At the waist of the serving robot the torso shell stands over the skirt with a gap of 2 mm all round, and a spilt drink would run straight through it on to the electronics. Close that gap.

The torso's lower edge is 3 mm wide and 204 mm across outside, 85 mm to the front and 82 to the rear of the centre, a full oval with an exponent of about 2.3. The skirt's edge below has almost the same outline and is about 4 mm wide. Inside the skirt's mouth lies a steel plate that reaches 98 mm to each side; keep off it. The torso's own plate, flush with its lower edge, reaches 98.8 mm and rests on that one. Both shells are formed and painted, so the gap varies by some tenths. The torso is lowered on to the skirt and must lift off again for service. Nothing should show outside. 300 a year.

The gap varies, so the seal has to be soft. I cut a ring from black 3 mm self-adhesive closed-cell foam sheet; open cells would soak up the drink and let it through. In a 2 mm gap it is squeezed by a third: it still touches where the gap is wider, and it presses too lightly to lift the torso where it is narrower.

The ring is stuck under the torso's edge, so it comes away with the upper body and no glue has to be broken. Its outside follows the torso's outline, 1 mm inside it. Its inside follows the inner edge of the skirt's mouth, about 98.5 mm from the centre at the sides, and so keeps 0.4 mm clear of the skirt's steel plate; it laps under the rim of the torso's plate by 0.3 to 0.5 mm, which does no harm. That makes it 2.5 to 2.7 mm wide, nearly two thirds of the skirt's edge.

A ring flush with the torso's outline would fill the gap right to the outside and show as a band 2 mm high. This one is set back 1 mm and is black, so that only a shadow line is seen.

The part in CadQuery (millimetres):

```python
"""Waist seal. Stuck under the torso's edge; its top is at z = 0."""

import math
import cadquery as cq

DRAFT = 2  # each half leans in from its seam
PAST = 1.5  # a half's sections run this far past its seam, where it is trimmed
WAIST_SEAL_INSET = 1  # the ring's outside lies this far inside the torso's outline, out of sight
WAIST_Z = 922
WAIST_GAP = 2
WAIST_SEAL_T = 3  # black foam, so that the gap looks like a shadow line
SKIRT_TOP = WAIST_Z - WAIST_GAP
SKIRT = [  # height, half width, depth to the front, depth to the rear, fullness
    (140, 257, 238, 234, 3),
    (194, 249, 231, 227, 3),
    (334, 224, 207, 204, 2.8),
    (450, 201, 186, 183, 2.7),
    (550, 180, 166, 163, 2.6),
    (640, 160, 147, 144, 2.5),
    (740, 138, 125, 122, 2.4),
    (830, 121, 106, 103, 2.3),
    (880, 113, 96, 93, 2.3),
    (906, 111, 93, 90, 2.3),
    (930, 94, 78, 75, 2.3),
]
TORSO = [  # as for the skirt
    (910, 102, 85, 82, 2.3),
    (930, 102, 85, 82, 2.3),
    (952, 113, 95, 88, 2.4),
    (987, 129, 113, 96, 2.5),
    (1020, 139, 127, 101, 2.6),
    (1062, 145, 134, 106, 2.6),
    (1105, 147, 127, 106, 2.6),
    (1145, 150, 108, 100, 2.6),
    (1172, 150, 87, 83, 2.5),
    (1188, 143, 70, 68, 2.3),
    (1200, 125, 61, 60, 2.1),
    (1207, 94, 57, 56, 2),
    (1215, 68, 54, 53, 2),
    (1226, 55, 51, 51, 2),
    (1244, 50, 50, 50, 2),
    (1274, 50, 50, 50, 2),
]


def eased(rows, count, measured):
    """Rows at even steps, on curves that pass through the given ones and never overshoot them. The first few columns measure the steps."""
    steps = [math.dist(a[:measured], b[:measured]) for a, b in zip(rows, rows[1:])]
    rates = [[(v - u) / h for u, v in zip(a, b)] for a, b, h in zip(rows, rows[1:], steps)]
    slopes = [rates[0], *([2 * p * q / (p + q) if p * q > 0 else 0 for p, q in zip(a, b)] for a, b in zip(rates, rates[1:])), rates[-1]]
    out = []
    for i in range(count):
        s, k = i * sum(steps) / (count - 1), 0
        while k < len(steps) - 1 and s > steps[k]:
            s, k = s - steps[k], k + 1
        t, h = s / steps[k], steps[k]
        out.append([(1 + 2 * t) * (1 - t) ** 2 * a + t * (1 - t) ** 2 * h * p + t * t * (3 - 2 * t) * b + t * t * (t - 1) * h * q
                    for a, b, p, q in zip(rows[k], rows[k + 1], slopes[k], slopes[k + 1])])
    return out


def arch(centre, across, pull, half, high, fullness, count):
    """Evenly spaced points of a half section, from seam to seam over its crown."""
    high += PAST
    lean = math.tan(math.radians(DRAFT)) * high
    fine = []
    for k in range(401):
        turn = k * math.pi / 400
        rise = math.sin(turn) ** (2 / fullness) if 0 < k < 400 else 0
        fine.append(((half - lean * rise) * math.copysign(abs(math.cos(turn)) ** (2 / fullness), math.cos(turn)), high * rise - PAST))
    run = [0]
    for a, b in zip(fine, fine[1:]):
        run.append(run[-1] + math.dist(a, b))
    points = []
    for k in range(count):
        s = run[-1] * k / (count - 1)
        i = min(sum(r <= s for r in run), 400) - 1
        t = (s - run[i]) / (run[i + 1] - run[i])
        u, w = (a + (b - a) * t for a, b in zip(fine[i], fine[i + 1]))
        points.append(centre + across * u + pull * w)
    return points


def level_plan(rows, z, inset):
    """The level outline of the skirt or torso at a height, as arcs, inset all round."""
    fine = eased(rows, 200, 2)
    k = sum(row[0] <= z for row in fine)
    t = (z - fine[k - 1][0]) / (fine[k][0] - fine[k - 1][0])
    _, half, front, rear, fullness = (a + (b - a) * t for a, b in zip(fine[k - 1], fine[k]))
    halves = []
    for side, depth in ((-1, front), (1, rear)):
        rim = arch(cq.Vector(0, 0, 0), cq.Vector(1, 0, 0), cq.Vector(0, side, 0), half, depth, fullness, 25)
        inner = [p + cq.Vector(b.y - a.y, a.x - b.x, 0).normalized() * (-side * inset) for a, p, b in zip(rim, rim[1:], rim[2:])]
        halves.append([cq.Vector(half - inset, 0, 0), *inner, cq.Vector(inset - half, 0, 0)])
    outline = halves[0] + halves[1][-2::-1]
    plan = cq.Workplane("XY").moveTo(half - inset, 0)
    for i in range(1, len(outline), 2):
        plan = plan.threePointArc(outline[i], outline[i + 1])
    return plan.close()


MOUTH_WALL = 4.1  # the skirt's sloping wall, measured level at its mouth

seal = (
    level_plan(TORSO, WAIST_Z, WAIST_SEAL_INSET)
    .extrude(-WAIST_SEAL_T)
    .cut(level_plan(SKIRT, SKIRT_TOP, MOUTH_WALL).extrude(-WAIST_SEAL_T))
)

result = seal
```
